This part fills the gap between a cage hoop and the roof of a delivery vehicle. It carries the skins of the roof, of the pillar to its right and of the left panel, and two pins of a roof-hinged cargo door.

Datum: the hoop's top face, on the vehicle's centreline. The hoop is a 25 mm square aluminium tube, flat on top to 310 mm either side, then bent down with an outer radius of 132.5 mm. The skins' inner face is about 97 mm up at the centre, about 70 mm up at 287 mm to the right, and about 6 mm up at 424 mm to the left. The roof meets the pillar about 130 mm to the right and the left panel 410 mm to the left; behind that left seam lies a 1.5 mm rubber lap strip, from 396 to 424 mm. The ABS skin needs a 6 mm elastic bed on whatever holds it.

The hinge pin stands 10 mm right and 12.5 mm up, the door's stop 98 mm right and 14 mm up. Both are loaded 43 mm ahead of the part. An open door pushed with 200 N in the middle of its edge puts 0.9 kN on the stop. 200 a year.

Both edges follow curves that no stock section has, but the part is flat, so it is laser-cut from 10 mm 5052-H32 plate and welded to the hoop.

The upper edge runs 6 mm under the skins' inner face, which is the adhesive's thickness; over the lap strip about 4.4 mm of it is left, which with the strip's 1.5 mm of rubber still makes an elastic bed of about 6 mm. The lower edge lies flat on the hoop and follows its bend on the left out to 424 mm, so the skin is also held where the roof turns down. On the right the plate ends at 287 mm. At the centre it is about 90 mm deep, which leaves room for both door pins to be welded to its face.

The stop sets the thickness: 0.9 kN at 43 mm is 39 N m, across the plate. Over a strip 60 mm wide, 10 mm of plate sees about 39 MPa. Half the thickness would see four times that, near the strength of welded 5052.

CAD program (CadQuery, mm):

```python
"""Front pillar bow. On the finished plate x points left from the centreline, y up from the road, z forward; the hoop's top face is at y = 1284.5.
The body and the cage are reckoned in the vehicle's axes: x forward, y left, z up."""

import math
import cadquery as cq

BODY = [
    (-150, -1130, 1130, 425, 60, 80),
    (60, -1192, 1190, 468, 72, 88),
    (280, -1219, 1226, 498, 84, 98),
    (500, -1218, 1226, 507, 100, 121),
    (725, -1193, 1200, 495, 128, 158),
    (950, -1146, 1155, 488, 138, 175),
    (1150, -1075, 1084, 480, 143, 181),
    (1281, -1003, 960, 449, 141, 173),
    (1334, -878, 774, 381, 133, 153),
    (1368, -544, 468, 250, 103, 112),
    (1388, -200, 200, 90, 45, 45),
    (1388, 140, -140, -63, -31, -31),
]
WALL = 3
BELT = 725
SIDE_Y = 430
RIB_T = 10
CAGE = 25
HOOP_TOP = 1272
HOOP_R = 120
HOOP_X = 150
BOW_TIP = 424
BED = 6


def ring(z, tail, nose, half, tail_corner, nose_corner):
    """The 24 control points of one row, from the nose round the left side."""

    def quarter(end, corner):
        return [(end, 0), (end - 0.08 * corner, 0.42 * half), (end - 0.3 * corner, 0.82 * half), (end - 1.1 * corner, 0.968 * half), (0.62 * end, 0.994 * half), (0.3 * end, half)]

    left = quarter(nose, nose_corner) + [(0, half)] + quarter(tail, -tail_corner)[::-1]
    return [(x, y, z) for x, y in left + [(x, -y) for x, y in left[-2:0:-1]]]


NET = [ring(*row) for row in BODY]


def surface(u, v):
    """A point of the cubic B-spline over NET."""

    def weights(t):
        return (1 - t) ** 3 / 6, (3 * t**3 - 6 * t * t + 4) / 6, (-3 * t**3 + 3 * t * t + 3 * t + 1) / 6, t**3 / 6

    i, j = math.floor(u), min(int(v), len(NET) - 4)
    terms = [(a * b, NET[j + m][(i + k - 1) % 24]) for k, a in enumerate(weights(u - i)) for m, b in enumerate(weights(v - j))]
    return cq.Vector(*(sum(w * p[axis] for w, p in terms) for axis in range(3)))


def grid():
    """Rows of points on the surface, each with its normal."""

    def spot(u, v):
        point = surface(u, v)
        return point, (surface(u + 1e-4, v) - point).normalized().cross((surface(u, v + 1e-4) - point).normalized()).normalized()

    steps = 3
    return [[spot(i / steps, j / steps) for i in range(24 * steps)] for j in range((len(NET) - 3) * steps + 1)]


def body(depth):
    """All that lies deeper than this under the surface."""
    spots = grid()
    rows = [[point - normal * depth for point, normal in row] for row in spots]
    for row, z in ((rows[0], spots[0][0][0].z), (rows[-1], rows[-1][0].z)):
        row[:] = [cq.Vector(p.x, p.y, z) for p in row]
    return cq.Solid.makeLoft([cq.Wire.assembleEdges([cq.Edge.makeSpline(row, periodic=True, parameters=list(range(len(row) + 1)))]) for row in rows])


def pierce(solid, x, y):
    """Where a ray up from the belt leaves the body, and the normal there."""
    ray = cq.Edge.makeLine(cq.Vector(x, y, BELT), cq.Vector(x, y, 2000))
    top = max((v.Center() for v in ray.intersect(solid).Vertices()), key=lambda p: p.z)
    face = solid.facesIntersectedByLine((x, y, BELT), (0, 0, 1), direction="AlongAxis")[-1]
    return top, face.normalAt(top).normalized()


def roof_line(span, across, depth=0):
    """(y, z) so far under the roof and the left panel, for a piece between two x."""
    inside = body(WALL)
    hits = {y: [pierce(inside, x, y) for x in span] for y in across}
    return [(y, min(point.z - depth / normal.z for point, normal in hits[y])) for y in across]


HOOP_CROWN = HOOP_TOP + CAGE / 2
BOW_FACE = CAGE / 2 - RIB_T  # from the hoop's middle toward the hold

bow_faces = (HOOP_X + BOW_FACE - RIB_T, HOOP_X + BOW_FACE)
along_bow = (*range(-287, BOW_TIP - 10, 30), BOW_TIP)

curve = roof_line(bow_faces, along_bow, BED)
y, z = SIDE_Y - HOOP_R, HOOP_TOP - HOOP_R

# the hoop's outer bend, from the bow's tip up to the crown
bend_r = HOOP_R + CAGE / 2
tip_angle = math.acos((BOW_TIP - y) / bend_r)
mid_angle = (tip_angle + math.pi / 2) / 2

result = (
    cq.Workplane("XY")
    .spline(curve)
    .lineTo(BOW_TIP, z + bend_r * math.sin(tip_angle))
    .threePointArc(
        (y + bend_r * math.cos(mid_angle), z + bend_r * math.sin(mid_angle)),
        (y, HOOP_CROWN),
    )
    .lineTo(curve[0][0], HOOP_CROWN)
    .close()
    .extrude(RIB_T)
)
```
